A servo sits inside a drone's tail panel and is reached through a window in the lower skin. Design the window's cover.
- Datum: the servo shaft, x aft; y along the panel from the plane of the pushrod.
- Window: x −44 to 22, y −26 to 30. The skin is 1 mm thick and follows a symmetrical section, 222 mm chord and 12% thick, with the shaft 76 mm behind the leading edge.
- The servo arm, 8 mm wide, sticks out through the cover and swings ± 25°. Arm and ball link fill y −7 to 6.
- A 6 mm metal rib, centred on y −23, has M3 threads at x −50 and 44, behind 6.6 mm holes in the skin.
- The thin skin must not carry the clamping force.
- Airflow to 40 m/s, rain, ruddervator buzz.
- 60 a year.

Clamping force has to reach the rib without squeezing the skin, so the cover stands on two 5.8 mm feet that pass through the skin's holes and end on the rib's curved edge. An M3 screw runs through each. The plate itself floats 0.3 mm off the skin, and about 0.1 mm at the far edge, which its tongues draw in.

The plate is 104 × 66 mm and 1.3 mm thick, curved to the panel's section. It laps the window by 5 mm at the sides, 10 mm in front and 28 mm behind, where it reaches the rear screw. A 38 × 16 mm slot clears the arm through its swing, with 2 mm beside the arm and 1 mm beside the link's screw.

Screws alone would leave the side away from the rib free. Its edge lies 58 mm from them, and the full pressure of air at 40 m/s, 980 Pa, would put 6 N on that overhang. With nylon's 1,700 MPa that lifts the edge by about 0.8 mm, even if the plate were clamped all along the rib, and buzz can then beat it against the skin. So two tongues at the window's y 30 edge, 10 mm wide and 1.3 mm thick, reach 4 mm under the skin. Set 0.2 mm tight, they press on it with less than 1 N. They slope, so that only their tips touch and the cover has room to tilt: it goes on tongues first, slides 4 mm under the skin and then swings its feet up into their holes. The ball link must be off the arm meanwhile, as the slot leaves its screw only 1 mm.

A curved plate with feet cut to a second curve would need a costly mould for 60 a year. Sintered PA12 gives both curves directly and is tough enough for a thin cover that is often removed. It is painted.

The part in build123d (millimetres):

```python
"""Right tail cover."""

import math
from build123d import *

BOND = 0.15  # glue line
PLY = 6
CLEAR = {2: 2.4, 3: 3.4, 4: 4.5, 5: 5.5, 6: 6.6}  # clearance holes
GROMMET_D = 7
EDGE = 1.35
WEB_T = 3
TAIL_C = 222
TAIL_FOIL, TAIL_SKIN, TAIL_EDGE = (0.12, 0), 1, 1.15
TAIL_SPAR_X = 108
TAIL_TUBE = (12, 1)
TAIL_WAYS = (88, 132)
RUDDER_C, RUDDER_R = 54, 7.8
ARM_FACE = 17
BALL_W = 6
LINK_PLANE = ARM_FACE + BALL_W / 2
RUDDER_ROD = 92
WINDOW, COVER_LAP, COVER_T, COVER_SCREW_X = (-44, 22, -26, 30), 5, 1.6, (-50, 44)  # about the servo shaft and the link's plane; the servo draws out of its rib and drops through
COVER_FOOT = 5.8
COVER_GAP = 0.3
COVER_TONGUE_X, COVER_TONGUE_W = (-33, 11), 10  # their middles, and the width of each
COVER_TONGUE = [(-2.5, -0.8), (-0.5, -0.8), (-0.5, TAIL_SKIN + 0.3), (4, TAIL_SKIN - 0.2), (4, TAIL_SKIN + 1.1), (-0.5, TAIL_SKIN + 1.6),
                (-2.5, TAIL_SKIN + 1.6)]  # y from the window's far edge, and height over the skin's outside; drawn free: its tip is 0.2 tight


def curve(points):
    return Edge.make_spline([Vector(p) for p in points], parameters=list(range(len(points))))


def rod(start, end, d):
    start, end = Vector(start), Vector(end)
    return Solid.make_cylinder(d / 2, (end - start).length, Plane(start, z_dir=end - start))


def foil(chord, shape, side, inset=0, edge=EDGE, end=1.0):
    """Points (x, z) along the upper (side 1) or lower surface of a four-digit section, from the nose to end x chord."""
    thick, camber = shape

    def point(u):
        t = u * u
        half = 5 * thick * (0.2969 * u - 0.126 * t - 0.3516 * t ** 2 + 0.2843 * t ** 3 - 0.1036 * t ** 4)
        line = camber * (1 - ((t - 0.4) / (0.4 if t < 0.4 else 0.6)) ** 2)
        return chord * t, chord * (line + side * half) + side * edge * t

    points = [(inset, 0)]
    for k in range(1, 21):
        u = math.sqrt(end) * k / 20
        (x, z), (x1, z1) = point(u), point(u + 1e-5)
        run = math.hypot(x1 - x, z1 - z)
        points.append((x + side * inset * (z1 - z) / run * (k < 20), z - side * inset * (x1 - x) / run))
    return points


def foil_wire(chord, shape, inset=0, edge=EDGE, end=1.0, lead=0):
    """A whole section in the XZ plane."""
    upper, lower = ([(lead + x, 0, z) for x, z in foil(chord, shape, side, inset, edge, end)] for side in (1, -1))
    return Wire([curve(upper[::-1] + lower[1:]), Edge.make_line(lower[-1], upper[-1])])


def foil_height(chord, shape, side, x, edge=EDGE):
    return foil(chord, shape, side, 0, edge, x / chord)[-1][1]


def flat(wire):
    """An XZ outline as a face for a sketch."""
    return Face(Plane.XZ.to_local_coords(wire))


def cover_seats(section, x):
    """Where the heads of a cover's two screws bear."""
    y = -LINK_PLANE - PLY / 2
    chord, shape, edge, lead = section(y)
    return [(dx, y, round(foil_height(chord, shape, -1, x + dx - lead, edge) - COVER_T - 0.6, 1)) for dx in COVER_SCREW_X]


def cover_tongue(section, x, dx):
    """It steps up through the window and hooks under the skin. Only its tip touches, so that the cover can tilt as it goes on."""
    chord, shape, edge, lead = section(WINDOW[3])
    ends = dx - COVER_TONGUE_W / 2, dx + COVER_TONGUE_W / 2
    start, end = (foil_height(chord, shape, -1, x + at - lead, edge) for at in ends)
    profile = Wire.make_polygon([(ends[0], WINDOW[3] + y, start + z) for y, z in COVER_TONGUE])
    return Solid.extrude(Face(profile), (COVER_TONGUE_W, 0, end - start))


def tail_at_servo(y):
    return TAIL_C, TAIL_FOIL, TAIL_EDGE, 0


RUDDER_X = TAIL_C - RUDDER_C
RUDDER_SERVO_X = RUDDER_X - RUDDER_ROD
TAIL_WEB_X = RUDDER_X - RUDDER_R - 2 - WEB_T


def tail_rib_blank():
    with BuildSketch() as blank:
        add(flat(foil_wire(TAIL_C, TAIL_FOIL, TAIL_SKIN + BOND, TAIL_EDGE, (TAIL_WEB_X - BOND) / TAIL_C)))
        with Locations((TAIL_SPAR_X, 0)):
            Circle(TAIL_TUBE[0] / 2 + 0.1, mode=Mode.SUBTRACT)
        with Locations((TAIL_WAYS[1], 0)):
            Circle(GROMMET_D / 2, mode=Mode.SUBTRACT)
    return blank.sketch


section = tail_at_servo
x = RUDDER_SERVO_X
rib = tail_rib_blank()

x0, x1, y0, y1 = WINDOW[0] - 2 * COVER_LAP, COVER_SCREW_X[1] + COVER_LAP + 1, WINDOW[2] - COVER_LAP, WINDOW[3] + COVER_LAP
wires = []
for y in (y0 - 1, y1 + 1):
    chord, shape, edge, lead = section(y)
    inner, outer = ([(lead - x + u, y, z) for u, z in foil(chord, shape, -1, -gap, edge)[3:]] for gap in (COVER_GAP, COVER_T))
    wires.append(Wire([curve(inner), Edge.make_line(inner[-1], outer[-1]), curve(outer), Edge.make_line(outer[0], inner[0])]))
with BuildPart() as cover:
    add(Solid.make_loft(wires, ruled=True))
    add([cover_tongue(section, x, dx) for dx in COVER_TONGUE_X])
    for at in cover_seats(section, x):
        add([rod(at, Vector(at) + (0, 0, 1.4), 8), rod(at, Vector(at) + (0, 0, 4.6), COVER_FOOT)])
    extrude(Pos(-x, 0, 0) * (Plane.XZ * rib), amount=40, mode=Mode.SUBTRACT)
    with BuildSketch():
        with Locations(((x0 + x1) / 2, (y0 + y1) / 2)):
            RectangleRounded(x1 - x0, y1 - y0, 6)
        with Locations((2, -1)):
            RectangleRounded(38, 16, 4, mode=Mode.SUBTRACT)
        with Locations(*(at[:2] for at in cover_seats(section, x))):
            Circle(CLEAR[3] / 2, mode=Mode.SUBTRACT)
    extrude(amount=40, both=True, mode=Mode.INTERSECT)

result = cover.part
```
